- Carries a drive wheel's axle, so that the gearbox bears no wheel load.
- Datum: outer face of a vertical steel plate, 12 mm thick and 64 mm high, centred on the axle.
- Two 6204 bearings (47 outside, 14 wide) have their middles 1 and 37 mm outside the datum. A 25 x 37 x 7 seal follows outside them.
- The gearbox sits on the plate's inner face. Its 47 mm pilot reaches 5.6 mm into the plate and must be concentric with the bearings. Its four M6 threads lie on 56 (horizontal) x 42.
- The wheel's web turns 54 mm outside the datum; its dish, 104 mm inside, begins at 27 mm.
- Load: 1,050 N at 47 mm outside the datum.
- Rain and splashes.
- Yearly need: 20.

Concentricity decides the shape. One 47 H7 bore runs right through to the seal's shoulder and takes both bearings and the gearbox's pilot, so all three share one chucking. A 52 mm spigot carries this bore 10 mm into the plate, where it meets the pilot.

I turn it from 6061: light, quick to cut, and stiff enough with a 5.5 mm wall at 58 mm outside. It ends at 52 mm, 2 mm short of the turning web. The outer bearing rests on the step to the 37 mm seal seat.

The 84 mm flange is 10 mm thick and milled flat to the plate's 64 mm height. Four long M6 screws pass flange and plate into the gearbox. The load's 49 N m pulls the lower two with about 470 N each, on a 53 mm lever from the flange's upper edge.

The model, in FreeCAD:

```python
"""Bearing housing."""

import FreeCAD as App
import Part
from FreeCAD import Vector

ARM_X = 180
ARM_T = 12
ARM_H = 64
BEARING_OD = 47
BEARING_W = 14
SEAL_OD = 37
HOUSING_D, HOUSING_L, FLANGE_D, FLANGE_T, SPIGOT_D, SPIGOT_L, GEAR_HOLES = 58, 52, 84, 10, 52, 10, (56, 42)
HOUSING_X = ARM_X + ARM_T
OUTER_BEARING_X = 222
SLEEVE_X = OUTER_BEARING_X + BEARING_W
CLEAR = {3: 3.4, 4: 4.5, 5: 5.5, 6: 6.6, 8: 9}  # ISO 273
SIDES = (-1, 1)


def grid(x, y):
    return [(i * x / 2, j * y / 2) for i in SIDES for j in SIDES]


def turned(profile):
    """A solid of revolution about z from (diameter, z) points."""
    points = [Vector(0, d / 2, z) for d, z in profile]
    face = Part.Face(Part.makePolygon(points + points[:1]))
    return face.revolve(Vector(0, 0, 0), Vector(0, 0, 1), 360)


def housing_profile():
    """z = 0 on the face that bears on the plate, z pointing outward; H7 seats for two 6204 bearings and the seal."""
    seat = SLEEVE_X - HOUSING_X
    return [(BEARING_OD + 1, -SPIGOT_L), (SPIGOT_D - 1, -SPIGOT_L), (SPIGOT_D, 0.5 - SPIGOT_L), (SPIGOT_D, 0), (FLANGE_D, 0), (FLANGE_D, FLANGE_T), (HOUSING_D, FLANGE_T), (HOUSING_D, HOUSING_L - 1),
            (HOUSING_D - 2, HOUSING_L), (SEAL_OD + 1, HOUSING_L), (SEAL_OD, HOUSING_L - 0.5), (SEAL_OD, seat), (BEARING_OD, seat), (BEARING_OD, 0.5 - SPIGOT_L)]


housing = turned(housing_profile())
housing = housing.common(Part.makeBox(2 * FLANGE_D, ARM_H, 4 * HOUSING_L, Vector(-FLANGE_D, -ARM_H / 2, -2 * HOUSING_L)))
for x, y in grid(*GEAR_HOLES):
    housing = housing.cut(Part.makeCylinder(CLEAR[6] / 2, FLANGE_T + 2, Vector(x, y, -1)))

result = housing
Part.show(result)
```
